A floor-standing machine of up to 400 kg rolls on four castors and then stands on four screw feet. In each bottom corner of its welded steel frame, one part takes both. 240 are needed a year, for left- and right-handed corners alike.

Datum: the inner corner where two 50 mm high frame tubes meet; x runs along the frame's long side, y along its short one.
- Levelling foot: M16 stem, at x 15.5, y 15.5.
- Castor: four M8 × 16 screws on 51.5 (x) × 61.5 (y), centred at x 38.5, y 163.5. They come from below through 2.5 mm of castor and 2 mm of floor sheet.
- The part lies on the floor sheet, against the tubes.
- Loads: 2,000 N on a foot when the machine rocks on two; 1,200 N on a castor, whose wheel touches the floor 30 mm from its swivel axis.
- Room: 83.5 in x, where a cross tube stands in the two right-hand corners, 225 in y, 25 high.

Both supports fit on one flat plate, 80 × 220 × 12 mm, laser-cut from S235, which welds readily to the frame. All five holes are tapped right through. The plate can therefore be turned over for the opposite corner, and one piece serves both hands.

Thickness comes from the threads. The castor screws have 16 − 2.5 − 2 = 11.5 mm left, and 12 mm uses all of it. The M16 stem gets six full turns.

Bending is mild. A castor's 1,200 N acts at its wheel, which can swivel out to 38.5 + 30 = 68.5 mm from the tube along y, which makes 82 N m. If only 100 mm of that edge carries it, the stress is 82,000 / (100 × 12² / 6) = 34 N/mm², far below the steel's 235. The plate's square corner sits in the corner of the tubes, so it locates itself for welding. The tubes' own seams must be left out or ground flush over the lowest 12 mm there, as a bead would hold the plate off.

CAD program (CadQuery, mm):

```python
"""Foot plate. Its corner lies in the corner between two frame tubes; z = 0 is halfway through its thickness."""

import cadquery as cq

SKIN = 1.5
TUBE_W = 30
INSIDE = SKIN + TUBE_W  # from the outside to a tube's inner face
FOOT_IN = 47
CASTOR_IN = (70, 195)
FOOT_PLATE = (80, 220, 12)  # tapped for foot and castor
CASTOR_HOLES = (51.5, 61.5)

width, length, thickness = FOOT_PLATE
piece = (
    cq.Workplane("XY")
    .box(width, length, thickness, centered=(False, False, True))
    .faces(">Z")
    .workplane(origin=(FOOT_IN - INSIDE, FOOT_IN - INSIDE, thickness / 2))
    .hole(16)
    .faces(">Z")
    .workplane(origin=(CASTOR_IN[0] - INSIDE, CASTOR_IN[1] - INSIDE, thickness / 2))
    .rarray(*CASTOR_HOLES, 2, 2)
    .hole(8)
)

result = piece
```
